This part closes a table-top pump unit, carries its control board and holds the touch lid. Datum: case centre, heights from the parting plane.

- Tub below: 115 mm square, corner radius 30, wall 2.2. Screws 2.9 x 9.5 rise at (±41, ±41) through 2 mm seats whose tops are at -10.
- Board: y -41 to 29, top face at -3.4. Screws 2.2 x 6.5 come up through its 1.6 mm at (±32, -20) and (±32, 10).
- Lit touch springs, 9 mm across, on the board at (0, -16), (±10, -34), (±30, -34), reaching the lid's underside at +4.5. Charge lamp at (-20, -16).
- Lid: 105.6 square, radius 25.3, 1.5 thick, on 0.5 tape.
- Battery pad, 36 x 10 at (0, -43.5), to be held down at -6.6.

We need 20,000 a year.

One ABS moulding can do all of this, with everything below the deck drawn in one direction. The deck is 2 mm thick with its top at +4, so tape and lid fill the recess flush with the rim at +6. The recess is 105.9 mm square and leaves 0.15 mm round the lid.

A lip 2.5 mm deep drops inside the tub's wall with 0.15 mm of play at the parting plane and locates the two halves. The case bosses reach down 12 mm to meet the tub's seats at -10, and 7.5 mm of each screw bites in a 2.3 mm pilot. Four shorter bosses stop on the board.

Each key has a light well with a 10 mm bore that clears its spring and keeps its light from the next key. The wells end 1.2 mm above the board, clear of solder. Four ribs, 1.2 mm thick, reach down to -6.6 on the battery pad and stay 0.5 mm behind the board's edge.

The model, in CadQuery:

```python
"""Top frame. z = 0 is the table top; the parting plane, the brief's zero for heights, is at z = 51."""

import cadquery as cq

UNIT, CORNER_R, WALL, DRAFT = 115, 30, 2.2, 1
BOTTOM = 1
SPLIT = 51
TOP = 57
TOP_R = 4.4
FLOOR = BOTTOM + WALL
LID_IN = 4.7
LID_T = 1.5
TAPE_T = 0.5
DECK_TOP = TOP - LID_T - TAPE_T
DECK = DECK_TOP - 2
KEYS = ((0, -16), (-30, -34), (-10, -34), (10, -34), (30, -34))  # power, mode, start and pause, bending time, straightening time
CHARGE_LAMP = (-20, -16)
RIB = 1.4
PILOT = 2.3
BOSS_D = 6
PIN_TAPER = 0.01
SMALL_PILOT = 1.8
SMALL_BOSS = 5
PLAY = 0.5  # from the ribs to the board's edge
FOAM = 0.7  # what is left of its thickness when fitted
CASE_SCREWS = tuple((x, y) for x in (-41, 41) for y in (-41, 41))
WELL_TOP = 41
PCB = 1.6
BOARD_Z = 46
BOARD_Y = (-41, 29)
BOARD_SCREWS = tuple((x, y) for x in (-32, 32) for y in (-20, 10))
SPRING_D = 9
PACK = (68, 19, 37)
PAD = (36, 10, 3)
PACK_Z = FLOOR + FOAM * PAD[2]


def plan(inset, z):
    side = UNIT - 2 * inset
    outline = cq.Sketch().rect(side, side).vertices().fillet(CORNER_R - inset)
    return outline.moved(cq.Location((0, 0, z)))


def cones(places, low, high, low_r, high_r):
    cone = cq.Solid.makeCone(low_r, high_r, high - low)
    return (
        cq.Workplane("XY", origin=(0, 0, low))
        .pushPoints(places)
        .eachpoint(lambda loc: cone.moved(loc), True)
    )


board_top, lip = BOARD_Z + PCB, WALL + 0.15

frame = (
    cq.Workplane("XY")
    .placeSketch(plan(0, SPLIT))
    .extrude(TOP - SPLIT, taper=DRAFT)
    .faces(">Z")
    .edges()
    .fillet(TOP_R - 0.5)
)

# locating lip
frame = frame.union(
    cq.Workplane("XY").placeSketch(plan(lip + 0.2, SPLIT - 2.5), plan(lip, SPLIT)).loft()
)
frame = frame.cut(
    cq.Workplane("XY").placeSketch(plan(lip + 1.2, SPLIT - 2.5), plan(lip + 1.3, DECK)).loft()
)

# recess for the lid
frame = frame.cut(
    cq.Workplane("XY").placeSketch(plan(LID_IN - 0.15, DECK_TOP)).extrude(TOP - DECK_TOP)
)

# bosses
for places, low, boss, pilot in (
    (CASE_SCREWS, WELL_TOP, BOSS_D, PILOT),
    (BOARD_SCREWS, board_top, SMALL_BOSS, SMALL_PILOT),
):
    frame = frame.union(cones(places, low, DECK, boss / 2, boss / 2 + 0.15))
    frame = frame.cut(cones(places, low, DECK, pilot / 2, pilot / 2 - PIN_TAPER * (DECK - low)))

# ribs that hold the pack down
ribs = (
    cq.Workplane("XY", origin=(0, BOARD_Y[0] - PLAY - 11 / 2, DECK))
    .rarray(PAD[0] / 4, 1, 4, 1)
    .rect(RIB - 0.2, 11)
    .extrude(PACK_Z + PACK[2] + FOAM * PAD[2] - DECK, taper=0.7)
)
frame = frame.union(ribs)

# light wells
for places, r in ((KEYS, SPRING_D / 2 + 0.5), ((CHARGE_LAMP,), 2)):
    frame = frame.union(cones(places, board_top + 1.2, DECK, r + 1.2, r + 1.3))
    frame = frame.cut(cones(places, board_top + 1.2, DECK_TOP, r + 0.1, r))

result = frame
```
